Two identical gears turn the drive of a live tool holder through 90 degrees at 1:1, carrying 4 N m in both directions at up to 5,000 rpm in grease. With the back face as datum, the mating shaft's axis lies 26 mm away; the gear sits on a 12 mm shaft with a 4 mm key, is clamped over a length of 12 mm, and must pass a slot 41 mm long. The shop has no bevel gear generator and can't grind tooth flanks, and 600 gears are needed a year.

Without a generator, the teeth are milled on five axes. Since the flanks stay as milled, hardening must not move them. That rules out a quench and points to 31CrMoV9, nitrided after the teeth are cut. The bore and back face are ground last, because they place the gear.

I use 24 teeth of module 1.5, a 36 mm pitch circle. At mid-face, 15.3 mm from the axis, 4 N m becomes 261 N, spread over a face of 7.5 mm. The crown is turned to 37.6 mm and passes the 41 mm slot.

The hub is 24 mm across, with 3.9 mm of steel outside the keyway's corners. The toe is dished, so the end face at 12 mm stays flat for clamping while the teeth reach past it. At the heel, each gear's tooth gaps are cut 0.03 mm oversize, for 0.06 mm of backlash in the pair.

The part in FreeCAD (millimetres):

```python
"""Mitre gear."""

from math import acos, atan, cos, degrees, pi, radians, sin, tan

import FreeCAD as App
import Part
from FreeCAD import Vector


class MITRE_KEY:
    width = 4
    in_hub = 1.8


class MITRE:
    module = 1.5
    teeth = 24
    mate_teeth = 24
    face = 7.5
    crown_d = 37.6
    hub_d = 24
    bore = 12
    length = 12
    mounting = 26  # from the back face to the mate's axis


EDGE = 0.5  # chamfers of the bore's mouths
PRESSURE_ANGLE, BACKLASH = 20, 0.03  # backlash: off each gear's teeth


def keyed_bore(d, key, length):
    hole = Part.makeCylinder(d / 2, length)
    mouths = [
        Part.makeCone(d / 2 + EDGE, d / 2, EDGE),
        Part.makeCone(d / 2, d / 2 + EDGE, EDGE, Vector(0, 0, length - EDGE)),
    ]
    keyway = Part.makeBox(d / 2 + key.in_hub, key.width, length, Vector(0, -key.width / 2, 0))
    return [hole, *mouths, keyway]


def tooth_gap(module, teeth):
    """The room between two involute teeth, on the +x side of the gear's centre."""
    pitch_r, angle = module * teeth / 2, radians(PRESSURE_ANGLE)
    flank = []
    for height in (-1.25, -0.9, -0.6, -0.3, 0, 0.4, 0.8, 1.2):
        r = pitch_r + height * module
        roll = acos(min(1, pitch_r * cos(angle) / r))
        half = pi / 2 / teeth + BACKLASH / 2 / pitch_r + tan(roll) - roll - tan(angle) + angle
        flank.append(Vector(r * cos(half), r * sin(half), 0))
    other = [Vector(p.x, -p.y, 0) for p in flank]
    flank_curve, other_curve = Part.BSplineCurve(), Part.BSplineCurve()
    flank_curve.interpolate(flank)
    other_curve.interpolate(other)
    outline = Part.Wire([
        flank_curve.toShape(),
        Part.makeLine(flank[-1], other[-1]),
        other_curve.toShape(),
        Part.makeLine(other[0], flank[0]),
    ])

    # Round the root corners on a short prism, then take its bottom outline
    prism = Part.Face(outline).extrude(Vector(0, 0, module))
    corners = [e for e in prism.Edges
               if e.BoundBox.ZLength > module / 2 and e.CenterOfMass.x < pitch_r - module]
    prism = prism.makeFillet(0.35 * module, corners)
    return min(prism.Faces, key=lambda f: f.CenterOfMass.z).OuterWire


def bevel_cone(gear):
    """Pitch radius, pitch angle, and the size of the toe as a share of the heel."""
    r, angle = gear.module * gear.teeth / 2, atan(gear.teeth / gear.mate_teeth)
    return r, angle, 1 - gear.face * sin(angle) / r


def bevel_outline(gear):
    """(r, z) of the blank: up the back cone, over the crown and the face cone, into the dished toe."""
    r, angle, toe = bevel_cone(gear)
    tip_r, tip_drop = r + gear.module * cos(angle), r / tan(angle) - gear.module * sin(angle)
    back = [(d / 2, gear.mounting - r / tan(angle) + (d / 2 - r) * tan(angle)) for d in (gear.hub_d, gear.crown_d)]
    face = [(x, gear.mounting - tip_drop * x / tip_r) for x in (gear.crown_d / 2, toe * tip_r)]
    return [*back, *face, (toe * tip_r - (face[1][1] - gear.length) / tan(angle), gear.length)]


gear = MITRE
key = MITRE_KEY

r, angle, toe = bevel_cone(gear)
gap = tooth_gap(gear.module, gear.teeth / cos(angle)).translated(Vector(-r / cos(angle), 0, 0))
sections = []
for share in (1.05, toe - 0.05):
    section = gap.copy()
    section.scale(share)
    place = App.Placement(Vector(share * r, 0, gear.mounting - share * r / tan(angle)),
                          App.Rotation(Vector(0, 1, 0), -degrees(angle)))
    sections.append(section.transformed(place.toMatrix()))
cutter = Part.makeLoft(sections, True)

points = [(0, 0), (gear.hub_d / 2, 0), *bevel_outline(gear), (0, gear.length), (0, 0)]
profile = Part.Face(Part.makePolygon([Vector(x, 0, z) for x, z in points]))
bevel = profile.revolve(Vector(0, 0, 0), Vector(0, 0, 1), 360)
bevel = bevel.cut([cutter.rotated(Vector(0, 0, 0), Vector(0, 0, 1), (i + 0.5) * 360 / gear.teeth)
                   for i in range(gear.teeth)])
for tool in keyed_bore(gear.bore, key, gear.length):
    bevel = bevel.cut(tool)

result = bevel
Part.show(result)
```
